Background: a static seal between an air cylinder's body and its end cap, in a lathe's coolant. It seals one cylinder and the air duct beside it from outside and, at one end of the body, from each other.

Requirements, from the cylinder's centre:
- The bore is 21 mm, with a lead-in that opens to 22 mm at the face.
- The duct is 3.5 mm, 10.5 mm aside and 11.5 mm up. Its passage must stay open when the seal is compressed.
- The cap leaves a pocket 1.55 mm deep, which will follow the seal's outline.
- Screws and switch grooves leave room up to 14 mm from the bore's centre and 5 mm from the duct's.
- Pressure 0.5 MPa, at worst 0.7.
- Half of the places are mirror images of the others.
- 800 a year.

Two O-rings would need two round grooves, and between bore and duct there is hardly room for both. One flat gasket can share the web between them.

I cut it by laser from 2 mm nitrile sheet, which stands oil and coolant. At 800 a year it needs no mould. In the 1.55 mm pocket it is squeezed by 0.45 mm, or 22 per cent.

The main ring is 26 mm outside and 22 inside, so it starts where the bore's lead-in ends. A 7.5 mm ear surrounds the duct. Its hole is 4.5 mm instead of 3.5, because squeezed rubber bulges inward and would throttle the air. About 2.3 mm of rubber remains between the two holes. Radii of 3 mm blend ear and ring, so the neck has no sharp notch to tear from. Both faces are alike: turned over, the same gasket serves the mirrored place.

The model, in FreeCAD:

```python
"""Cap gasket."""

import math

import FreeCAD as App
import Part
from FreeCAD import Vector

BORE_Y = 16.5
BORE_Z = 18
DUCT_Y = 27
DUCT_Z = 29.5
GASKET_T = 2
GASKET_D, GASKET_EAR_D, GASKET_NECK_R, GASKET_BORE = 26, 7.5, 3, 22
GASKET_DUCT_D = 4.5  # wider than the duct, for the squeezed rubber bulges into it


def gasket_outline(side=1, play=0):
    """Round one bore and its duct, with the bore's centre at the origin."""
    r = GASKET_D / 2 + play
    ear_r = GASKET_EAR_D / 2 + play
    neck_r = GASKET_NECK_R - play
    ear = Vector(side * (DUCT_Y - BORE_Y), DUCT_Z - BORE_Z, 0)
    d = ear.Length
    along = ear * (1 / d)
    across = Vector(-along.y, along.x, 0)

    # Each neck's arc touches both circles from outside
    a = ((r + neck_r) ** 2 + d ** 2 - (ear_r + neck_r) ** 2) / (2 * d)
    h = math.sqrt((r + neck_r) ** 2 - a ** 2)
    necks = []
    for s in (1, -1):
        centre = along * a + across * (s * h)
        on_bore = centre * (r / (r + neck_r))
        on_ear = ear + (centre - ear) * (ear_r / (ear_r + neck_r))
        inward = (on_bore + on_ear) * 0.5 - centre
        middle = centre + inward * (neck_r / inward.Length)
        necks.append((on_bore, middle, on_ear))
    (bore_1, middle_1, ear_1), (bore_2, middle_2, ear_2) = necks

    return Part.Face(Part.Wire([
        Part.Arc(bore_1, along * -r, bore_2).toShape(),
        Part.Arc(bore_2, middle_2, ear_2).toShape(),
        Part.Arc(ear_2, ear + along * ear_r, ear_1).toShape(),
        Part.Arc(ear_1, middle_1, bore_1).toShape(),
    ]))


outline = gasket_outline()
outline.translate(Vector(0, 0, -GASKET_T / 2))
gasket = outline.extrude(Vector(0, 0, GASKET_T))
gasket = gasket.cut(Part.makeCylinder(GASKET_BORE / 2, GASKET_T + 2, Vector(0, 0, -GASKET_T / 2 - 1)))
gasket = gasket.cut(Part.makeCylinder(GASKET_DUCT_D / 2, GASKET_T + 2,
                                      Vector(DUCT_Y - BORE_Y, DUCT_Z - BORE_Z, -GASKET_T / 2 - 1)))

result = gasket
Part.show(result)
```
